Please design the lower body of a two-blade folding propeller hub; four per drone, 2,000 a year.

Datum is the motor boss's top face, 42 mm across: M4 threads on a 31 mm circle, and an 18 mm pilot 3 mm high. A fan cover turns with it, its top 4 mm below the datum beyond a radius of 21 mm.

Blades pivot 35 mm each side of the axis. Each root is rounded to a 19 mm radius about its pivot and should be stopped by the hub after about 95° of fold either way. The stack on the pivot, with bushes and brake washer, is 13 mm high. It turns on a shoulder screw, 8 mm by 20, with an M6 thread 11 mm long below. A separate plate, 5.5 mm thick at the pivots, lies on top of your part and holds the screws' upper ends.

At 2,700 rpm each blade pulls 3.1 kN outward, about midway up the stack. The motor gives 14 N m at most.

The pull on the pivots rules here: 3.1 kN each, for thousands of starts. That calls for 7075-T6, milled from the solid.

A thread shouldn't carry that pull, so the screw's 8 mm shoulder sinks 1.5 mm into a close bore. With the top plate sharing, the hub takes about 58%, 1.8 kN, and the bore's wall sees 1,800 / (8 x 1.5) = 150 MPa.

The blade floor is 9 mm above the datum and the middle block rises to 22, which gives the 13 mm for the stack. The block is 31 mm wide, so a root's curve clears it by 0.5 mm; folded, the blade meets it and stops.

Under the pivots the ends hang down to -3.5 mm, to give the M6 thread its length, and still clear the fan cover by 0.5. Four M4 screws pass right through block and top plate into the boss. A 16 mm bore and a pocket in each side take out metal that carries little.

CAD program (build123d, mm):

```python
"""Prop hub."""

import math
from collections import namedtuple
from build123d import *

PIN_D = 8
BELL_D = 104
BELL_BOSS_D = 42
PILOT_D = 18
PILOT_H = 3
PROP_PCD = 31  # four M4
PROP_SCREWS = [(PROP_PCD / 2 * math.cos(math.radians(a)), PROP_PCD / 2 * math.sin(math.radians(a))) for a in (45, 135, 225, 315)]
PIVOT = 35
HUB_END_D = 26
HUB_FLOOR = 9
HUB_BLOCK = 31
SHOULDER_THREAD_L = 11
SHOULDER_SUNK = 1.5
HUB_DROP_FROM = 24
BLADE_ROOT_T = 10.3
BUSH_FLANGE_T = 1
HUB_POCKET, HUB_POCKET_R, HUB_POCKET_FLOOR, HUB_CORE = (13, 14), 4.5, 13, 16  # a pocket in each side, and a bore up the middle
WAVE_GAP = 0.7  # for a DIN 137 washer, which brakes the blade
HUB_TOP = HUB_FLOOR + 2 * BUSH_FLANGE_T + BLADE_ROOT_T + WAVE_GAP
HUB_SEAT = HUB_FLOOR - SHOULDER_SUNK
HUB_BOTTOM = HUB_SEAT - SHOULDER_THREAD_L
PITCH = {3: 0.5, 4: 0.7, 5: 0.8, 6: 1, 8: 1.25, 10: 1.5}
CLEAR = {3: 3.4, 4: 4.5, 5: 5.5, 6: 6.6, 8: 9}
UP, DOWN = (0, 0, 1), (0, 0, -1)
ON_BASE = (Align.CENTER, Align.CENTER, Align.MIN)


def outline(corners, radius=0):
    with BuildSketch() as flat:
        with BuildLine():
            Polyline(*corners, close=True)
        make_face()
        if radius:
            fillet(flat.vertices(), radius)
    return flat.sketch


def turned(profile, axis=Axis.Z):
    """A solid of revolution from corners (radius, place along the axis)."""
    with BuildPart() as part:
        with BuildSketch(Plane.XZ):
            add(outline([(r, z) if axis == Axis.Z else (z, r) for r, z in profile]))
        revolve(axis=axis)
    return part.part


def rod(start, along, d, length):
    return Solid.make_cylinder(d / 2, length, Plane(start, z_dir=along))


def block(x0, x1, y0, y1, z0, z1):
    return Solid.make_box(x1 - x0, y1 - y0, z1 - z0, Plane((x0, y0, z0)))


Drill = namedtuple("Drill", "at along d depth tap tap_depth pitch ream countersink", defaults=(None,) * 5)


def tapped(at, along, size, length, pitch=None):
    pitch = pitch or PITCH[size]
    return Drill(at, along, round(size - pitch, 1), length + 3 * pitch + 0.3 * size, size, length, pitch)


def drilled(holes):
    """What these holes take away; a hole's depth counts to the drill's point."""
    bores = []
    for hole in holes:
        d = hole.ream or hole.d
        mouth = [(hole.tap / 2, 0), (hole.tap / 2, hole.tap_depth), (d / 2, hole.tap_depth)] if hole.tap else [(d / 2, 0)]
        if hole.countersink:
            mouth = [(hole.countersink / 2, 0), (d / 2, (hole.countersink - d) / 2)]
        bores.append(Plane(hole.at, z_dir=hole.along) * turned([(0, 0), *mouth, (d / 2, hole.depth - 0.3 * d), (0, hole.depth)]))
    return bores


def hub_outline():
    with BuildSketch() as flat:
        SlotCenterToCenter(2 * PIVOT, HUB_END_D)
        Circle(BELL_BOSS_D / 2)
        fillet(flat.vertices().filter_by(lambda v: 1 < abs(v.X) < BELL_BOSS_D / 2 and abs(v.Y) > 1), 8)
    return flat.sketch


PIVOTS = [(-PIVOT, 0), (PIVOT, 0)]
HUB_HOLES = [Drill((x, y, HUB_TOP), DOWN, CLEAR[4], HUB_TOP + 3) for x, y in PROP_SCREWS] + [tapped((x, y, HUB_SEAT), DOWN, 6, SHOULDER_THREAD_L + 2) for x, y in PIVOTS]
HUB_HOLES += [Drill((0, 0, HUB_TOP), DOWN, HUB_CORE, HUB_TOP + 3)]

with BuildPart() as hub:
    extrude(Plane.XY.offset(HUB_BOTTOM) * hub_outline(), amount=HUB_TOP - HUB_BOTTOM)
    add(block(-HUB_DROP_FROM, HUB_DROP_FROM, -BELL_D, BELL_D, HUB_BOTTOM, 0), mode=Mode.SUBTRACT)
    add([block(x0, x0 + BELL_D, -BELL_D, BELL_D, HUB_FLOOR, HUB_TOP) for x0 in (HUB_BLOCK / 2, -HUB_BLOCK / 2 - BELL_D)], mode=Mode.SUBTRACT)
    Cylinder(PILOT_D / 2, PILOT_H + 0.5, align=ON_BASE, mode=Mode.SUBTRACT)
    for way in (1, -1):
        with BuildSketch(Plane((0, way * HUB_POCKET_FLOOR, HUB_TOP / 2), x_dir=(1, 0, 0), z_dir=(0, way, 0))):
            RectangleRounded(*HUB_POCKET, HUB_POCKET_R)
        extrude(amount=BELL_BOSS_D / 2, mode=Mode.SUBTRACT)
    add(drilled(HUB_HOLES) + [rod((x, y, HUB_SEAT), UP, PIN_D, SHOULDER_SUNK) for x, y in PIVOTS], mode=Mode.SUBTRACT)

result = hub.part
```
